A drone's propeller has two folding blades. This part joins them to the motor, together with a flat plate that closes it on top.

- Motor face: a 10 mm spigot 6 mm high, and four M4 threads on a 31 mm circle, at 45° to the line of the blades.
- Blade pivots: 38 mm either side of the axis, on close-fitting 6 mm bolts.
- Each blade's root is a disc 26 mm across. With its washers it needs a gap of 9.7 mm, the length of the sleeve round its bolt.
- The roots must turn freely through more than 180°.
- At 3,600 rpm each blade pulls outward with 2.4 kN, shared by this part and the top plate. Drive torque is up to 6 N m.
- The top plate is held by the same four screws as the hub.
- Yearly need: 600.

Each blade bolt should be held at both ends, so this part is a 4 mm plate with a boss that carries the top plate. The boss stands 9.7 mm above the plate, exactly a sleeve's length. The top plate then lies flat, and tightening a bolt clamps the sleeve but not the blade.

The boss is 40 mm across. A root's edge comes to 38 - 13 = 25 mm from the axis, which leaves 5 mm to the boss.

The plate tapers from 42 mm at the middle to 24 mm round each pivot, to save mass where little is needed. Half a blade's pull on the net section is 1,200 / (18 x 4) = 17 MPa. 7075 keeps the bolt holes from wearing oval. Plate and boss are milled from one piece, so the pivots stay true to the 10 mm centre bore.

The model, in CadQuery:

```python
"""Blade hub."""

import math
import cadquery as cq

CLEAR = {3: 3.4, 4: 4.5, 5: 5.5, 6: 6.6}
BLADE_PIVOT = 38
HUB_Z = 80
HUB_T = 4
HUB_PCD = 31
HUB_PILOT = 10
HUB_D = 42
HUB_END_D = 24
BLADE_ROOT_T = 8
WASHER_T = 0.5
BLADE_BOLT_HOLE = 6.02
WAVE_GAP = 0.7
FORK = BLADE_ROOT_T + 2 * WASHER_T + WAVE_GAP
HUB_TOP_Z = HUB_Z + HUB_T + FORK


def polar(r, angle):
    return r * math.cos(math.radians(angle)), r * math.sin(math.radians(angle))


HUB_SCREWS = [polar(HUB_PCD / 2, 45 + 90 * k) for k in range(4)]
PIVOTS = [(0, BLADE_PIVOT), (0, -BLADE_PIVOT)]


def blade_hub_outline():
    """A round middle, with a straight taper to each blade's pivot."""
    lean = math.degrees(math.asin((HUB_D - HUB_END_D) / 2 / BLADE_PIVOT))
    (ax, ay), (bx, by) = polar(HUB_D / 2, lean), polar(HUB_END_D / 2, lean)
    by += BLADE_PIVOT
    end = BLADE_PIVOT + HUB_END_D / 2
    return (
        cq.Workplane("XY")
        .moveTo(ax, -ay)
        .threePointArc((HUB_D / 2, 0), (ax, ay))
        .lineTo(bx, by)
        .threePointArc((0, end), (-bx, by))
        .lineTo(-ax, ay)
        .threePointArc((-HUB_D / 2, 0), (-ax, -ay))
        .lineTo(-bx, -by)
        .threePointArc((0, -end), (bx, -by))
        .close()
    )


def blade_stop_outline():
    """The boss between the blades' roots, on which the hub's top is screwed."""
    return cq.Workplane("XY").circle(HUB_D / 2 - 1)


result = (
    blade_hub_outline()
    .extrude(HUB_T)
    .union(blade_stop_outline().extrude(HUB_TOP_Z - HUB_Z))
    .faces(">Z")
    .workplane(origin=(0, 0, 0))
    .pushPoints(PIVOTS)
    .hole(BLADE_BOLT_HOLE)
    .pushPoints(HUB_SCREWS)
    .hole(CLEAR[4])
    .pushPoints([(0, 0)])
    .hole(HUB_PILOT)
)
```
